A hub-motor wheel of a sweeping robot is held from one side only, by a fixed axle. z runs outboard from the outer face of the frame plate.

- Plate: 4.76 mm thick, hole 16.2 mm with a flat 6.6 mm from its centre. An M16 × 1.5 nut, 16.4 mm high, goes on inside. Nothing may reach further in than z = -23.9.
- Sealing sleeve, 25 mm bore: z = 0 to 11.
- Bearing, 25 mm bore: 11 to 23.
- Motor stator from 26 to 44 and brake from 44 to 74: 25 mm bores with a flat 11 mm from the axis. Neither may turn or slide off. On the side of the flat, the brake's bore has a channel for the cable, open toward the stator: 10 mm wide, out to 22 mm from the axis, z = 44 to 64.
- Bearing, 17 mm bore: 78 to 88.
- A 7 mm cable from stator and brake must leave through the axle, inboard.
- Load 470 N at z = 32.5; torque 23 N m at peak.
- 3,000 a year.

The bending moment at the plate is 470 × 32.5 = 15.3 N m. On the thread's core, hollowed by the cable bore, that makes about 60 MPa. C45 steel leaves room for three times as much over a kerb. The axle is turned from bar, then its flats and slot are milled.

A 31 mm flange at z = 23 to 26 does two jobs. The nut pulls plate, sleeve and bearing ring together against its inner face, and the stator seats on the other. One flat keeps the axle from turning in the plate, and a second does so for stator and brake. A groove just beyond z = 74 takes a circlip that retains them.

The 8 mm bore runs from the inner end to z = 62 and stops there, so the outer bearing sits on solid metal. The cable enters by a slot from 45 to 65, on the side of the flat. As the slot starts beyond the stator, the stator bears on the whole flat.

CAD program (build123d, mm):

```python
"""Axle."""

import math
from functools import cache
from build123d import *

def lean(length, degrees):
    return length * math.tan(math.radians(degrees))


def outline(points, radius=0):
    """A polygon with rounded corners; a third number is that corner's own radius."""
    area = sum(a[0] * b[1] - a[1] * b[0] for a, b in zip(points, [*points[1:], points[0]]))
    with BuildSketch(mode=Mode.PRIVATE) as face:
        Polygon(*[p[:2] for p in (points if area > 0 else points[::-1])], align=None)
        for p in points:
            if corner := p[2] if len(p) > 2 else radius:
                fillet(face.vertices().sort_by_distance(p[:2])[0], corner)
    return face.sketch


def turned(profile):
    """A profile of (radius, z), turned about z."""
    with BuildPart(mode=Mode.PRIVATE) as solid:
        with BuildSketch(Plane.XZ):
            add(outline(profile))
        revolve(axis=Axis.Z)
    return solid.part


AXLE_THREAD, AXLE_END, AXLE_FLAT = 16, -23, 6.5  # M16 x 1.5
AXLE_D, AXLE_SEAT_FLAT, AXLE_BORE, AXLE_BORE_END = 25, 11, 8, 62
AXLE_FLANGE = (31, 23, 26)  # diameter, from, to
LEAD_SLOT = (7.94, 45, 65)  # width, from, to: past the stator, so that this has the whole flat and is seated before its lead is threaded
CAP_BEARING, CAP_BEARING_Z = (17, 35, 10, 22.8), 78  # 6003
BRAKE_TO = 74
CLIP_25 = (25, 23.9, 1.2, 1.3)


def axle_blank():
    thread, r, bore, end = AXLE_THREAD / 2, AXLE_D / 2, AXLE_BORE / 2, CAP_BEARING[0] / 2
    flange, low, high = AXLE_FLANGE
    groove, tip = BRAKE_TO + 0.05, CAP_BEARING_Z + CAP_BEARING[2]
    return turned([(bore, AXLE_END), (thread - 1, AXLE_END), (thread, AXLE_END + 1), (thread, 0.5), (r - 0.5, 0.5), (r, 1), (r, low), (flange / 2, low), (flange / 2, high), (r, high),
                   (r, groove), (CLIP_25[1] / 2, groove), (CLIP_25[1] / 2, groove + CLIP_25[3]), (r, groove + CLIP_25[3]), (r, CAP_BEARING_Z - 1.5), (r - 1.5, CAP_BEARING_Z), (end, CAP_BEARING_Z),
                   (end, tip - 0.5), (end - 0.5, tip), (0, tip), (0, AXLE_BORE_END + lean(bore, 31)), (bore, AXLE_BORE_END)])


@cache
def make_axle():
    wide, low, high = LEAD_SLOT
    with BuildPart() as axle:
        add(axle_blank())
        for flat, start, end in ((AXLE_FLAT, AXLE_END, 0.5), (AXLE_SEAT_FLAT, AXLE_FLANGE[2], CAP_BEARING_Z)):
            with Locations((0, flat, start)):
                Box(2 * AXLE_D, 10, end - start, align=(Align.CENTER, Align.MIN, Align.MIN), mode=Mode.SUBTRACT)
        with BuildSketch(Plane.ZX):  # the lead of stator and brake drops into the bore here
            with Locations(((low + high) / 2, 0)):
                SlotOverall(high - low, wide)
        extrude(amount=AXLE_D, mode=Mode.SUBTRACT)
    return axle.part


result = make_axle()
```
